This door closes a floor toy's belly over two AAA cells. Datum: middle of the wheel axle, nose at −y, belly at +z. The opening runs from y −19.3 to −44.3, 54.4 mm wide at the rear and 47.6 at the front, with a ledge at z 14, or 12.7 under a hollow that the door must continue: 1.3 deep, floor a half ellipse from y −14 (31.4 wide) to −38.4, banks 2 wide, 8 in front. Outside, the belly is flat at z 15.5, then R190 ahead of y −26. Behind y −14 it falls away at R50, and the hollow runs on with it, 31.4 wide.

Front: two slots, 5.4 wide at x ±13, run 3 mm under the skin from z 10.1 to 12.6. Rear: a pocket 10.5 wide, from the cells back to y −14.1 and down to z 3.6, ends under a skin whose inside is at z 12.9. An M2 insert's top is at (11.8, −18, 10.3), in a 6.8 mm seat.

The cells reach y −21.3 and z 12.5; the floor is at z 17.8. Opening needs a screwdriver, then one thumb. 50,000 a year.

A door that clicks shut and is then locked by one screw suits moulded ABS, 1.5 mm thick, which leaves 0.2 mm over the cells.

Two tabs reach 1.4 mm under the front skin, so the door tilts in. At the rear a catch hooks 0.8 mm under the skin. The pocket is shallow, so the catch's spring is a U, 1.5 mm thick and 7.8 mm wide: both legs and the bend flex, where a single straight leg would bend over half that length. Two stops end the travel at 1.1 mm, before the spring is overstrained. They grow from its fixed leg.

When the U closes by the 0.8 mm of the hook, its free leg turns by about 8° and lifts the barbs' tips by 0.6 to 0.7 mm. With their tops at z 12.7, level with the bar between them, the skin would be only 0.3 mm above the tips. They would bind under it on opening, and hang on its edge on closing unless the thumb tab were pressed down too. So both barbs sit 0.5 mm lower than the bar, with their tops at z 12.2. Their tips then have 0.8 mm under the skin, and at least 0.1 mm is left when they rise. In return, the shut door can lift by 0.7 mm at the catch until the screw holds it down.

The barbs stand outside the 7.4 mm wide thumb tab, where the cavity can reach their tops, so the mould pulls straight. The thumb tab ends at z 15.8, 2 mm off the floor.

The M2 screw sits in a round ear, with 1 mm of plastic under its head. The head lies 1.3 mm below the hollow's floor, away from claws.

CAD program (CadQuery, mm):

```python
"""Battery door."""

import math
import cadquery as cq

FINE_DRAFT = 0.6
FAR = 80
NOSE, HIGH = 64, 15.5
CROWN_R, CROWN_FROM = 190, 26
RUMP_FROM = 14
PLAY = 0.1
RECESS_DEPTH, RECESS_HALF, RECESS_LONG = 1.3, 15.7, 24.4
BANK, BANK_FRONT = 2, 8
RECESS_Z = HIGH - RECESS_DEPTH
DOOR_T, DOOR_GAP = 1.5, 0.2
DOOR_SIDE = [(27, -19.5), (26.4, -32), (23.6, -44.1)]
DOOR_REAR, DOOR_FRONT = DOOR_SIDE[0][1], DOOR_SIDE[2][1]
EAR_AT, EAR_D, EAR_BORE = (11.8, -18), 6.5, 4.2
EAR_Z = 10.3
TAB_X, TAB_W, TAB_REACH, TAB_Z, TAB_T = 13, 5, 1.6, 11.5, 1.1
CATCH_REAR = -14.1
THUMB_HALF, THUMB_FRONT, THUMB_REAR, THUMB_TOP = 3.7, -16, -10.3, 15.8
SPRING_HALF = 3.9
SPRING_T = 1.5
SPRING_Z = 7.2
BARB_HALF, BARB, BARB_Z, BARB_DROP, CATCH_TRAVEL = 4.9, 0.8, 12.7, 0.5, 1.1
SHELL_CLEAR = 2.3


def block(x0, x1, y0, y1, z0, z1):
    return cq.Workplane("XY").box(x1 - x0, y1 - y0, z1 - z0, centered=False).translate((x0, y0, z0))


def cylinder(d, place, start, end):
    return cq.Workplane("XY", origin=(0, 0, start)).moveTo(*place).circle(d / 2).extrude(end - start)


def across(points, x0, x1):
    """An outline in (y, z), drawn along the axle."""
    return cq.Workplane("YZ").workplane(offset=x0).polyline(points).close().extrude(x1 - x0)


def both_sides(part):
    return part.union(part.mirror("YZ"))


def contour(inset=0):
    """All that lies under the side view's line: crown and flat."""
    top, reach = HIGH - inset, NOSE + 2
    brow = (-reach, HIGH - CROWN_R + math.sqrt((CROWN_R - inset) ** 2 - (reach - CROWN_FROM) ** 2))
    return (
        cq.Workplane("YZ")
        .workplane(offset=-FAR / 2)
        .moveTo(-RUMP_FROM, 0)
        .lineTo(-reach, 0)
        .lineTo(*brow)
        .radiusArc((-CROWN_FROM, top), CROWN_R - inset)
        .lineTo(-RUMP_FROM, top)
        .close()
        .extrude(FAR)
    )


def recess(drop=0):
    """The U-shaped hollow with its sloping banks; drop lowers it to give the inside of the wall."""
    floor, top, rise = RECESS_Z - drop, RECESS_Z - drop + 2 * RECESS_DEPTH, 2
    wires = [
        cq.Workplane("XY", origin=(0, 0, z))
        .moveTo(-wide, -RUMP_FROM)
        .ellipseArc(wide, long, 180, 360)
        .close()
        .val()
        for z, wide, long in (
            (floor, RECESS_HALF, RECESS_LONG),
            (top, RECESS_HALF + rise * BANK, RECESS_LONG + rise * BANK_FRONT),
        )
    ]
    return cq.Workplane(obj=cq.Solid.makeLoft(wires, True))


def door_outline():
    """The door's outline with its ear, drawn up past the contour."""
    rear, middle, front = DOOR_SIDE
    x, y = EAR_AT
    return (
        cq.Workplane("XY")
        .moveTo(*rear)
        .threePointArc(middle, front)
        .lineTo(-front[0], front[1])
        .threePointArc((-middle[0], middle[1]), (-rear[0], rear[1]))
        .close()
        .extrude(HIGH + 1)
        .edges("|Z")
        .fillet(0.5)
        .union(cylinder(EAR_D, EAR_AT, 0, HIGH + 1))
        .edges("|Z")
        .edges(cq.selectors.BoxSelector((x - EAR_D, DOOR_REAR - 0.01, 0), (x + EAR_D, DOOR_REAR + 0.01, HIGH + 1)))
        .fillet(0.6)
    )


def under_door():
    """All that lies below the door's inner face."""
    return contour(DOOR_T).cut(recess(DOOR_T))


def catch_spring():
    """The U-spring of the door's catch, without the gap between its legs."""
    left, right, lean = DOOR_REAR, THUMB_FRONT, 0.15
    outer, gap = [
        cq.Workplane("YZ")
        .workplane(offset=-SPRING_HALF)
        .moveTo(left - t + lean, SPRING_Z)
        .lineTo(left - t, HIGH + 1)
        .lineTo(right + t, HIGH + 1)
        .lineTo(right + t - lean, SPRING_Z)
        .threePointArc(
            ((left + right) / 2, SPRING_Z - (right - left) / 2 - t + lean),
            (left - t + lean, SPRING_Z),
        )
        .close()
        .extrude(2 * SPRING_HALF)
        for t in (SPRING_T, 0)
    ]
    return outer.cut(gap)


def catch_width():
    """The drafted width of the spring, up to its top."""
    top, slope = BARB_Z + PLAY, math.tan(math.radians(FINE_DRAFT))
    low_half = SPRING_HALF - (HIGH + 1) * slope
    top_half = SPRING_HALF - (HIGH + 1 - top) * slope
    return (
        cq.Workplane("XZ")
        .polyline([(-low_half, 0), (low_half, 0), (top_half, top), (-top_half, top)])
        .close()
        .extrude(CROWN_FROM)
    )


def make_door():
    door = door_outline().intersect(contour()).cut(under_door()).cut(recess())

    # Screw ear
    ear_r, ear_h = EAR_D / 2 - 0.01, RECESS_Z - 1 - EAR_Z
    ear = cq.Solid.makeCone(
        ear_r - ear_h * math.tan(math.radians(FINE_DRAFT)), ear_r, ear_h, cq.Vector(*EAR_AT, EAR_Z)
    )
    door = (
        door.union(cq.Workplane(obj=ear))
        .cut(cylinder(EAR_BORE, EAR_AT, EAR_Z + 1, HIGH))
        .cut(cylinder(SHELL_CLEAR, EAR_AT, 0, HIGH))
    )

    # Catch: U-spring, a bar with two barbs, and the thumb tab, where about 7 N bends the free spring by the barbs' 0.8 mm
    spring = catch_spring()
    door = door.union(spring.intersect(catch_width()))
    root, tip = THUMB_FRONT + SPRING_T / 2, CATCH_REAR + BARB
    barb = [
        (THUMB_FRONT, BARB_Z),
        (THUMB_FRONT, BARB_Z - 3),
        (root, BARB_Z - 3),
        (tip, BARB_Z - 0.6),
        (tip, BARB_Z - PLAY),
        (CATCH_REAR, BARB_Z),
    ]
    bar = across(barb, -THUMB_HALF, THUMB_HALF).intersect(
        block(-FAR / 2, FAR / 2, -FAR, CATCH_REAR - DOOR_GAP, 0, HIGH)
    )
    door = door.union(bar)
    # The barbs sit lower than the bar, as the free leg lifts their tips when it turns
    door = door.union(both_sides(across(barb, THUMB_HALF, BARB_HALF).translate((0, 0, -BARB_DROP))))

    # Two stops, rooted in the spring's fixed leg, which the barbs' fronts meet before the spring is overstrained
    stop = [
        (DOOR_REAR - SPRING_T - 0.5, BARB_Z - 1.5),
        (THUMB_FRONT - CATCH_TRAVEL, BARB_Z - 1.5),
        (THUMB_FRONT - CATCH_TRAVEL, BARB_Z - 0.3),
        (DOOR_REAR, BARB_Z - 0.3),
        (DOOR_REAR, BARB_Z + PLAY),
        (DOOR_REAR - SPRING_T - 0.5, BARB_Z + PLAY),
    ]
    door = door.union(both_sides(across(stop, SPRING_HALF, BARB_HALF)))
    door = door.union(across(stop, -SPRING_HALF, SPRING_HALF).intersect(spring))

    thumb = (
        block(-THUMB_HALF, THUMB_HALF, THUMB_FRONT, THUMB_REAR, RECESS_Z + 0.15, THUMB_TOP)
        .edges("|Z")
        .edges(">Y")
        .fillet(1.5)
        .faces(">Z")
        .edges()
        .fillet(0.9)
        .union(block(-THUMB_HALF, THUMB_HALF, THUMB_FRONT, CATCH_REAR - DOOR_GAP, BARB_Z, RECESS_Z + 0.15))
    )
    door = door.union(thumb)

    # Front tabs
    x0, x1 = TAB_X - TAB_W / 2, TAB_X + TAB_W / 2
    tab = block(x0, x1, DOOR_FRONT, DOOR_FRONT + 1.2, TAB_Z, RECESS_Z - 0.4).union(
        block(x0, x1, DOOR_FRONT - TAB_REACH, DOOR_FRONT, TAB_Z, TAB_Z + TAB_T)
    )
    return door.union(both_sides(tab))


result = make_door()
```
